Users of our generator set plug in and stop the engine at one wall panel, in a bay 584 mm wide. Heights count from the skid's top, sideways from the bay's middle; joints lie 24 mm behind the face.

- Socket box, 161 × 622 mm, middle at 518: passes through from outside. Its frame, 218 × 680, has M6 screws at ±95 sideways and ±109 and ±327 in height. With sockets it weighs about 12 kg, centred 125 mm behind the wall.
- Stop button at 1,080: a cup 88 mm across, four M4 screws at ±41 both ways.
- Rating plate at 1,321: 3 mm rivets at ±82 and ±74.
- Right: post, M8 threads at 52, 730, 1,300.
- Left: header, M8 at 1,150 and 1,410. Below 1,092 a door latches here; its seal needs a face 20 mm wide, 42 mm deep, and the bolt hooks 9 mm behind it.
- Skid: M8 threads at ±200.
- Roof: M6 screws at 1,467, at 0 and ±235; wall top 1,482.

Rain, 25 mm foam inside. 300 a year.

Sockets, stop button and rating plate share one sheet, so its openings are cut in one go and stay true to each other. I laser cut it from 2 mm DC01, fold it to a tray 584 × 1,482 mm and powder coat it. The edges go back 40 mm, which stiffens the tall face and clears 25 mm of foam.

The window for the socket box is 165 × 626 mm, 2 mm larger than the box on every side. The frame laps over it by about 27 mm and hides the edge. The box's weight tips it by 12 × 9.81 × 0.125 = 15 N m. Over screws 654 mm apart that is 23 N, which 2 mm sheet carries without a bracket. The pull of plugged-in cables is to be tested.

The holes for the frame and the stop button take press-in nuts, so both are screwed on from outside and nobody has to hold a nut behind the wall.

On the left a lip 20 mm wide lies 42 mm deep. It takes the door's seal and the latch bolt, and ends 1 mm below the top of the door opening.

The model, in CadQuery:

```python
"""Socket panel."""

import cadquery as cq


def both(half, middle=0):
    return middle - half, middle + half


def row(count, pitch, middle=0):
    return [middle + (k - (count - 1) / 2) * pitch for k in range(count)]


def grid(us, vs):
    return [(u, v) for u in us for v in vs]


LENGTH = 3600
DECK = 420  # top of the skid
SHEET = 2  # canopy and cabinet sheet, bent to an inside radius of one thickness
BEND = 2 * SHEET  # outside radius of such a bend
CLEAR = {4: 4.5, 5: 5.5, 6: 6.6, 8: 9, 10: 11, 12: 13.5, 16: 17.5}
CLINCH = {4: (5.4, 7.9, 2), 6: (8.7, 11, 4), 8: (10.5, 12.7, 5.5), 10: (14, 17.4, 7.5)}  # hole, body, height
RIVET_HOLE = {3: 3.1, 5: 5.1}
SEAMS = (0, 343, 978, 1562, 1720, 2463, LENGTH)
MIDDLE_W = SEAMS[3] - SEAMS[2]
WALL_TOP = 1902
WALL_H = WALL_TOP - DECK
FLANGE, LIP, BOLT_IN = 40, 20, 24  # depth of the panels, width of a door's rebate, bolt line behind the face
LIP_BACK = FLANGE + BEND
SHORT_OPENING = (DECK, 1512)
SHORT_SEAM_ZS = (1570, 1830)
POST_SEAM_ZS = (472, 1150, 1720)
MIDDLE_FEET = both(200)
SKIRT_Z = 1887
MIDDLE_SCREWS = row(3, 235)
SOCKET_BOX, SOCKET_BOX_Z = (161, 622, 112), 938  # wide, high, deep
BEZEL_SCREWS = grid(both(95), row(4, 218))
STOP_Z = 1500
STOP_CUP = 88
STOP_SCREWS = grid(both(41), both(41))
RATING_Z = 1741
RATING_RIVETS = grid(both(82), both(74))


def above(*heights):
    return [z - DECK for z in heights]


def block(wide, deep, high, y, z, bends, r):
    """A block standing on z with its front at y, the front edges chosen by bends rounded."""
    return (
        cq.Workplane("XY", origin=(0, y, z))
        .box(wide, deep, high, centered=(True, False, False))
        .edges(f"{bends} and <Y")
        .fillet(r)
    )


def tray(wide, high, deep):
    """A face with all four edges folded back."""
    sides = block(wide, deep, high - 2 * BEND, 0, BEND, "|Z", BEND).cut(
        block(wide - 2 * SHEET, deep - SHEET, high - 2 * BEND, SHEET, BEND, "|Z", SHEET)
    )
    ends = block(wide - 2 * BEND, deep, high, 0, 0, "|X", BEND).cut(
        block(wide - 2 * BEND, deep - SHEET, high - 2 * SHEET, SHEET, SHEET, "|X", SHEET)
    )
    return sides.union(ends)


def seam_holes(depth, zs, d=CLEAR[8]):
    return cq.Workplane("YZ").pushPoints(grid([BOLT_IN], above(*zs))).circle(d / 2).extrude(depth)


def face_holes(d, centres, z=0):
    return cq.Workplane("XZ").pushPoints([(u, z + v) for u, v in centres]).circle(d / 2).extrude(-SHEET)


half = MIDDLE_W / 2

rebate = (
    cq.Workplane("XY", origin=(0, 0, BEND))
    .moveTo(-half - LIP, LIP_BACK - SHEET)
    .lineTo(-half - SHEET, LIP_BACK - SHEET)
    .tangentArcPoint((-half, FLANGE), relative=False)
    .lineTo(-half, BOLT_IN)
    .lineTo(-half + SHEET, BOLT_IN)
    .lineTo(-half + SHEET, FLANGE)
    .tangentArcPoint((-half - SHEET, LIP_BACK), relative=False)
    .lineTo(-half - LIP, LIP_BACK)
    .close()
    .extrude(SHORT_OPENING[1] - DECK - 1 - BEND)
)

socket_window = (
    cq.Workplane("XZ")
    .center(0, SOCKET_BOX_Z - DECK)
    .rect(SOCKET_BOX[0] + 4, SOCKET_BOX[1] + 4)
    .extrude(-SHEET)
    .edges("|Y")
    .fillet(2)
)

foot_holes = (
    cq.Workplane("XY")
    .pushPoints(grid(MIDDLE_FEET, [BOLT_IN]))
    .circle(CLEAR[8] / 2)
    .extrude(SHEET)
)

result = (
    tray(MIDDLE_W, WALL_H, FLANGE)
    .union(rebate)
    .cut(seam_holes(-half, SHORT_SEAM_ZS))
    .cut(seam_holes(half, POST_SEAM_ZS))
    .cut(foot_holes)
    .cut(face_holes(CLINCH[6][0], grid(MIDDLE_SCREWS, above(SKIRT_Z))))
    .cut(socket_window)
    .cut(face_holes(CLINCH[6][0], BEZEL_SCREWS, SOCKET_BOX_Z - DECK))
    .cut(face_holes(STOP_CUP + 1, [(0, 0)], STOP_Z - DECK))
    .cut(face_holes(CLINCH[4][0], STOP_SCREWS, STOP_Z - DECK))
    .cut(face_holes(RIVET_HOLE[3], RATING_RIVETS, RATING_Z - DECK))
)
```
